The nose bay of a small aircraft needs side and front walls against dust, sun and knocks, 200 a year. The bay lies between two plates 29 mm apart, the upper one 37 mm wide at the front; their front edge is at y -107, measured from the aircraft's centre, with a recess 3.5 mm deep in its middle. Posts 5 mm in diameter already stand at x ±14.5, y -103 and -47, and the walls must go on from above before the upper plate. Inside is a board 31 mm wide, from y -97 to -53, with its top 5.6 mm above the lower plate. Cables leave to the rear, except the servo's three wires, which come up through a slot in the lower plate at x -8.8 to 2.2, y -101.6 to -97. Two M3 screws at x ±14.5, y -72 come down through the upper plate, reach 5.4 mm below it, and need something to hold in.

The posts can locate the walls, so the shell needs no screws of its own to the lower plate. It is a 28.7 mm high ring, open to the rear for the cables, with a sleeve over each post. The sleeves have a 5.6 mm bore, 0.3 mm of play a side, so the shell slides down from above. It has 0.3 mm of play in height too, at its lower edge: at the full 29 mm, a print 0.2 mm too tall would hold the upper plate off its posts. The two M3 screws draw the shell up against the upper plate. The 0.3 mm slit that stays above the lower plate lets in little dust beside the open rear.

It is printed in ASA, which stands sunlight, with 1.6 mm side walls. That leaves 1.4 mm beside the board. Its front follows the plates' edge, recess included.

For the two screws there are bosses of 7.8 mm with holes for melted-in M3 inserts. They hang only 9 mm down from the top, so they stay well above the board. Printed upside down, these bosses start on the bed and need no support.

The model, in FreeCAD:

```python
"""Nose shell."""

import math

import FreeCAD as App
import Part
from FreeCAD import Vector

PLATE_T, ARM_T = 3, 6
SHORT_POST, POST_D = 20, 5
LONG_POST = ARM_T + PLATE_T + SHORT_POST
INSERT_HOLE = 4
PRINT_PLAY = 0.3                        # a side, where a printed piece slips over another
FOOT_PLAY = 0.3                         # above the lower plate, so that the upper one rests on its posts
WALL = 1.6
SPINE = 18.5                            # half the width of nose and tail
NOSE_Y = -107
NOSE_RECESS = 3.5
POST_X, FRONT_ROW, BELLY_ROW = 14.5, -103, 47
COVER_ROW = -72


def pair(x, *rows):
    return [(side * x, y) for y in rows for side in (-1, 1)]


NOSE_POSTS = pair(POST_X, FRONT_ROW, -BELLY_ROW)
COVER_BOSSES = pair(POST_X, COVER_ROW)


def outline(corners, z=0):
    """A flat shape through corners (x, y) or (x, y, radius)."""
    points = [Vector(corner[0], corner[1], z) for corner in corners]
    bends = []
    for i, point in enumerate(points):
        if len(corners[i]) == 3:
            radius = corners[i][2]
            back = (points[i - 1] - point).normalize()
            ahead = (points[(i + 1) % len(points)] - point).normalize()
            half_angle = back.getAngle(ahead) / 2
            reach = radius / math.tan(half_angle)
            middle = point + (back + ahead).normalize() * (radius / math.sin(half_angle) - radius)
            bends.append((point + back * reach, middle, point + ahead * reach))
        else:
            bends.append((point,))
    edges = []
    for i, bend in enumerate(bends):
        edges.append(Part.LineSegment(bends[i - 1][-1], bend[0]).toShape())
        if len(bend) == 3:
            edges.append(Part.Arc(*bend).toShape())
    return Part.Face(Part.Wire(edges))


def both_sides(half):
    return half + [(-x, *rest) for x, *rest in reversed(half)]


def cylinders(places, diameter, bottom, top):
    return [Part.makeCylinder(diameter / 2, top - bottom, Vector(x, y, bottom)) for x, y in places]


NOSE_EDGE = [(8, NOSE_Y + NOSE_RECESS, 3), (11.5, NOSE_Y, 3)]

inner, rear = SPINE - WALL, -BELLY_ROW
shell = outline(both_sides(NOSE_EDGE + [(SPINE, NOSE_Y, 4), (SPINE, rear)]), FOOT_PLAY).extrude(Vector(0, 0, LONG_POST - FOOT_PLAY))
shell = shell.cut(outline(both_sides([(7.5, NOSE_Y + NOSE_RECESS + WALL), (POST_X, NOSE_Y + 3), (inner, FRONT_ROW), (inner, rear - 6), (POST_X, rear - 3), (POST_X, rear + 1)])).extrude(Vector(0, 0, LONG_POST)))
shell = shell.fuse(cylinders(NOSE_POSTS, 2 * (SPINE - POST_X) - 0.2, FOOT_PLAY, LONG_POST)).removeSplitter()
shell = shell.cut(cylinders(NOSE_POSTS, POST_D + 2 * PRINT_PLAY, 0, LONG_POST))
shell = shell.fuse(cylinders(COVER_BOSSES, 2 * (SPINE - POST_X) - 0.2, LONG_POST - 9, LONG_POST)).removeSplitter()
shell = shell.cut(cylinders(COVER_BOSSES, INSERT_HOLE, LONG_POST - 7, LONG_POST))

result = shell.removeSplitter()
Part.show(result)
```
